- Job: pass the push of a pipette's ejector rod to the manifold below, which then strips the tips. 45 N, 5 mm down.
- Datum: the manifold's swivel axis, at the flat underside of the handle; depths count downward.
- Rod: 3 mm, 12.5 mm ahead of the axis, ending at a depth of 8 mm. A 1.5 x 5 mm spring pin crosses it from front to back at 5.3 mm.
- Handle: a spring lifts rod and collar until the collar meets the underside.
- Manifold: a flat round boss, 33 mm across, at a depth of 14.5 mm. It may stand at any angle, and needs 0.3 mm of clearance at rest.
- Hand nut on the axis: 19 mm across, from 1.5 to 14.05 mm deep. Finger and thumb must reach both its sides.
- The collar stays on the handle, which is wiped with 70% ethanol.
- Quantity: 3,000 a year.

A full ring would hide the nut, so the collar is a curved shield in front only. It ends 4 to 5.5 mm ahead of the axis and leaves the nut's sides bare.

It is moulded in ABS with a 1.9 mm wall and narrows downward.

- **Height:** 14.5 - 0.3 = 14.2 mm.
- **Foot:** no point of it lies more than 14.5 mm from the axis. The boss has a radius of 16.5 mm, so the foot lands on it at every swivel angle.
- **Rod's socket:** a 5.6 mm wide boss inside the front wall takes the rod 8 mm deep, down to a floor 1.5 mm thick. Rod end and pin share the 45 N. The boss stops about 0.4 mm short of the nut, and the pin lies within it.
- **Coring:** a 2.2 mm hole from below lightens the boss under that floor.

A side pin in the mould forms the cross hole.

CAD program (CadQuery, mm):

```python
"""Ejector collar."""

import cadquery as cq

DRAFT = 0.6
PIN_D = 1.5
TIP_L = 51
TIP_GAP = 1
MANIFOLD_Z = TIP_L + TIP_GAP
CASE_H = 88
LID_RISE = 5.5
HANDLE_Z = 160
DROP = HANDLE_Z - MANIFOLD_Z
COLLAR_PLAY = 0.3
COLLAR_H = DROP - CASE_H - LID_RISE - COLLAR_PLAY
COLLAR_TOP, COLLAR_FOOT = (13.7, -16.3, -4), (12, -14.5, -5.5)  # half width, front, back
COLLAR_WALL, COLLAR_PIN_Z = 1.9, -5.3
ROD_D, ROD_Y, ROD_Z = 3, -12.5, -8


def level(z, x=0, y=0, way=1):
    """A workplane that looks up or down."""
    return cq.Workplane(cq.Plane((x, y, z), (1, 0, 0), (0, 0, way)))


def upright(y, x=0, z=0, way=1):
    """A workplane that looks to the back or to the front."""
    return cq.Workplane(cq.Plane((x, y, z), (1, 0, 0), (0, way, 0)))


def pad(plane, w, h, length, r, taper=DRAFT):
    """An oblong boss or pocket that narrows away from the plane."""
    outline = cq.Sketch().rect(w, h).vertices().fillet(r)
    return plane.placeSketch(outline).extrude(length, taper=taper)


def collar_form(inset=0):
    half, front, back = COLLAR_FOOT
    top_half, top_front, top_back = COLLAR_TOP
    return (
        level(-COLLAR_H, y=back + 1)
        .ellipse(half - inset, back + 1 - front - inset)
        .workplane(offset=COLLAR_H)
        .center(0, top_back - back)
        .ellipse(top_half - inset, top_back + 1 - top_front - inset)
        .loft(ruled=True)
    )


# boss for the rod
boss = pad(level(0, y=ROD_Y - 2.45, way=-1), 5.6, 10, COLLAR_H, 2.5, taper=-DRAFT)

# it ends ahead of the nut's sides, which finger and thumb pinch
back_cut = (
    cq.Workplane("YZ")
    .polyline([(COLLAR_FOOT[2], -COLLAR_H), (20, -COLLAR_H), (20, 0), (COLLAR_TOP[2], 0)])
    .close()
    .extrude(20, both=True)
)

rod_hole = level(0, y=ROD_Y, way=-1).circle((ROD_D + 0.05) / 2).extrude(-ROD_Z)
coring = (
    level(-COLLAR_H, y=ROD_Y + 0.3)
    .circle(2.2 / 2)
    .extrude(COLLAR_H + ROD_Z - 1.5, taper=DRAFT)
)
pin_hole = upright(ROD_Y - 5, z=COLLAR_PIN_Z).circle(PIN_D / 2).extrude(10)

result = (
    collar_form()
    .cut(collar_form(COLLAR_WALL).cut(boss))
    .cut(back_cut)
    .cut(rod_hole)
    .cut(coring)
    .cut(pin_hole)
)
```
